Design the wheel that a worm turns in a dish positioner, 50:1, 30,000 a year. Heights are from the housing's lower face.

The worm has one right-hand start, module 1.25, pitch diameter 14.5. Its axis crosses 38.6 mm from the wheel's, at height 19. The worm is fitted first and the wheel is wound down onto it along its own axis.

The shaft seat is 20.045 mm, from a collar face at 16.5 up to 36.5, with an 8 mm cross pin at 31. A cam ring of 31.2 mm bore sits above the teeth. Below, a bearing boss of 48 mm diameter rises to 14.5.

The wheel must also stop itself about 80° either way, against two ribs that run parallel to the worm. Their faces lie 1.5 mm from the shaft's centre plane, at radius 23 to 31, up to height 12. The stop takes 22 N m, the teeth 150 N m at rest. Greased.

At 31.4 mm pitch radius, 150 N m puts 4.8 kN on the teeth, and the root sees roughly 4,800 / (12 × 1.25 × 0.4) = 800 MPa. Bronze would give way, so the wheel is 16MnCr5, case-hardened, with a 12 mm wide rim.

The teeth are plain helical, cut at the worm's 4.9° lead angle. A throated rim couldn't be wound down past the worm. The price is contact at points, which the hard case has to bear.

The blank is drop forged. It brings the hub, a thin web and the stop lug in one piece; turning from 68 mm bar would waste most of the steel and couldn't leave a lug. The web is raised, so the rim hangs round the bearing boss. The lug, 5 mm wide, stands under the rim opposite the worm and meets both ribs.

The hub is 31 mm in diameter, seats the cam and gives the cross pin 5.5 mm of wall on each side. The bore is ground to 20 mm for a 0.045 mm press.

The model, in CadQuery:

```python
"""Worm wheel. Wheel and worm are case-hardened to 60 HRC and run in moly grease. Their teeth touch at points: 1400 to 1800 MPa at 15 N m and 10 mm/s;
at rest under 150 N m, 3100 to 3900 MPa, where the case dents from 4200, and 750 MPa at the roots."""

import math
import cadquery as cq

SEAM_Z = 19
WORM_MODULE = 1.25
WHEEL_TEETH = 50
WORM_PITCH_D = 14.5
WHEEL_BACKLASH = 0.04
LEAD_ANGLE = math.degrees(math.asin(WORM_MODULE / WORM_PITCH_D))
WORM_LEAD = round(math.pi * WORM_MODULE / math.cos(math.radians(LEAD_ANGLE)), 3)
WHEEL_PITCH_D = WHEEL_TEETH * WORM_LEAD / math.pi
WORM_Z = SEAM_Z
WHEEL_W, WHEEL_RIM_R, WHEEL_WEB, WHEEL_HUB_R, WHEEL_HUB_TOP, WHEEL_NOSE_R = 12, 26.3, (17.8, 21.8), 15.5, 36.5, 13
FORGE_STOCK, FORGE_DRAFT, FORGE_FILLET, FORGE_CORNER, DIMPLE_R, DIMPLE_DEPTH = 1, 7, 3, 1.5, 8, 9
STOP_LUG_W = 5
STOP_LUG_R = (26.9, 29.1)
STOP_LUG_Z = 7.5
WHEEL_PIN_D, WHEEL_PIN_L, WHEEL_PIN_Z = 8, 35, 31
SHAFT_D = 20
SHAFT_COLLAR_T = 2
STEEL_GRIP = 0.01
LOWER_BEARING, LOWER_BEARING_Z = (20, 27, 42, 12), 2.5  # 6004: bore, inner ring, outside, width


def cos(degrees):
    return math.cos(math.radians(degrees))


def tan(degrees):
    return math.tan(math.radians(degrees))


def polar(r, angle):
    return (r * cos(angle), r * math.sin(math.radians(angle)))


def pad(x0, x1, y0, y1, tip, root, corner, draft):
    """A block or core along z with round corners: these sizes at its tip, wider at its root."""
    grow = abs(tip - root) * tan(draft)
    plane = cq.Plane(origin=((x0 + x1) / 2, (y0 + y1) / 2, root), xDir=(1, 0, 0), normal=(0, 0, tip - root))
    return (
        cq.Workplane(plane)
        .rect(abs(x1 - x0) + 2 * grow, abs(y1 - y0) + 2 * grow)
        .extrude(abs(tip - root), taper=draft)
        .edges("not #Z")
        .fillet(corner)
    )


def revolved(points):
    """A body of revolution about z through (radius, z) points."""
    return cq.Workplane("XZ").polyline(points).close().revolve(360, (0, 0, 0), (0, 1, 0))


def gear_wire(module, teeth, backlash, helix):
    """An involute gear of 20 degrees with a tooth on +x."""
    pitch = module * teeth / cos(helix) / 2
    angle = math.atan(tan(20) / cos(helix))
    base, tip, root = pitch * math.cos(angle), pitch + module, pitch - module * 1.25
    middle = (root + tip) / 2
    thick = (module * math.pi / 2 - backlash) / cos(helix)

    def half(r):
        roll = math.acos(min(base / r, 1))
        return math.degrees(thick / 2 / pitch + math.tan(angle) - angle - math.tan(roll) + roll)

    outline = cq.Workplane("XY").moveTo(*polar(root, -half(root)))
    for k in range(teeth):
        a = 360 * k / teeth
        outline = (
            outline.threePointArc(polar(middle, a - half(middle)), polar(tip, a - half(tip)))
            .lineTo(*polar(tip, a + half(tip)))
            .threePointArc(polar(middle, a + half(middle)), polar(root, a + half(root)))
            .lineTo(*polar(root, a + 360 / teeth - half(root)))
        )
    return outline.close().val()


COLLAR_FOOT = LOWER_BEARING_Z + LOWER_BEARING[3]  # the lower bearing and the wheel are pressed up to the shaft's collar
WHEEL_FOOT = COLLAR_FOOT + SHAFT_COLLAR_T
WHEEL_D = WHEEL_PITCH_D + 2 * WORM_MODULE
WHEEL_LOW, WHEEL_HIGH = WORM_Z - WHEEL_W / 2, WORM_Z + WHEEL_W / 2


def wheel_forging():
    """Parted round the middle of the rim; the stop lug stands under the rim."""
    (under, over), lean = WHEEL_WEB, tan(FORGE_DRAFT)
    foot, top, high = COLLAR_FOOT - FORGE_STOCK, WHEEL_HUB_TOP + FORGE_STOCK, WHEEL_HIGH + FORGE_STOCK
    nose, hub, rim, tip = WHEEL_NOSE_R, WHEEL_HUB_R + FORGE_STOCK, WHEEL_RIM_R, WHEEL_D / 2 + FORGE_STOCK
    dimple = DIMPLE_R - DIMPLE_DEPTH * tan(FORGE_DRAFT + 3)
    points = [
        (0, foot + DIMPLE_DEPTH), (dimple, foot + DIMPLE_DEPTH), (DIMPLE_R, foot), (nose, foot), (nose + (under - foot) * lean, under),
        (rim - (under - WHEEL_LOW) * lean, under), (rim, WHEEL_LOW), (tip, WHEEL_LOW), (tip + (high - WORM_Z) * lean, WORM_Z), (tip, high), (rim, high),
        (rim - (high - over) * lean, over), (hub + (top - over) * lean, over), (hub, top), (DIMPLE_R, top), (dimple, top - DIMPLE_DEPTH), (0, top - DIMPLE_DEPTH),
    ]
    profile = cq.Wire.makePolygon([cq.Vector(x, z, 0) for x, z in points], close=True)
    hollows = [v for v in profile.Vertices() if v.X > 0.001 and (round(v.Y, 1) in WHEEL_WEB or v.X < DIMPLE_R - 1)]
    profile = profile.fillet2D(FORGE_FILLET, hollows)
    corners = [v for v in profile.Vertices() if min(abs(v.Y - z) for z in (foot, top, WHEEL_LOW, high)) < 0.001]
    profile = profile.fillet2D(FORGE_CORNER, corners)
    lug = pad(-STOP_LUG_R[1], -STOP_LUG_R[0], -STOP_LUG_W / 2, STOP_LUG_W / 2, STOP_LUG_Z, WHEEL_LOW + 2, 1, 5)
    return (
        cq.Workplane("XZ")
        .placeSketch(cq.Sketch().face(profile))
        .revolve(360, (0, 0, 0), (0, 1, 0))
        .union(lug)
    )


# Plain helical teeth without a throat
teeth = gear_wire(WORM_MODULE, WHEEL_TEETH, WHEEL_BACKLASH, LEAD_ANGLE)
levels = [
    teeth.moved(cq.Location((0, 0, WORM_Z + s), (0, 0, 1), math.degrees(2 * s * tan(LEAD_ANGLE) / WHEEL_PITCH_D)))
    for s in (-WHEEL_W / 2, WHEEL_W / 2)
]
r, ring, lug, relief = SHAFT_D / 2, WHEEL_RIM_R + 2, STOP_LUG_R[1] + 1, WHEEL_NOSE_R + 2
turned = revolved([(r, WHEEL_FOOT + 0.5), (r + 0.5, WHEEL_FOOT), (relief, WHEEL_FOOT), (relief, 0), (lug, 0), (lug, WHEEL_LOW),
                   (ring, WHEEL_LOW), (ring, WHEEL_HIGH), (WHEEL_HUB_R, WHEEL_HIGH),
                   (WHEEL_HUB_R, WHEEL_HUB_TOP - 0.5), (WHEEL_HUB_R - 0.5, WHEEL_HUB_TOP), (r, WHEEL_HUB_TOP)])
pin = (
    cq.Workplane("XZ", origin=(0, 0, WHEEL_PIN_Z))
    .circle((WHEEL_PIN_D - STEEL_GRIP) / 2)
    .extrude(WHEEL_PIN_L / 2, both=True)
)

result = (
    cq.Workplane(obj=cq.Solid.makeLoft(levels, True))
    .cut(cq.Workplane("XY").circle(ring).extrude(WHEEL_HUB_TOP))
    .union(wheel_forging().intersect(turned))
    .cut(pin)
)
```
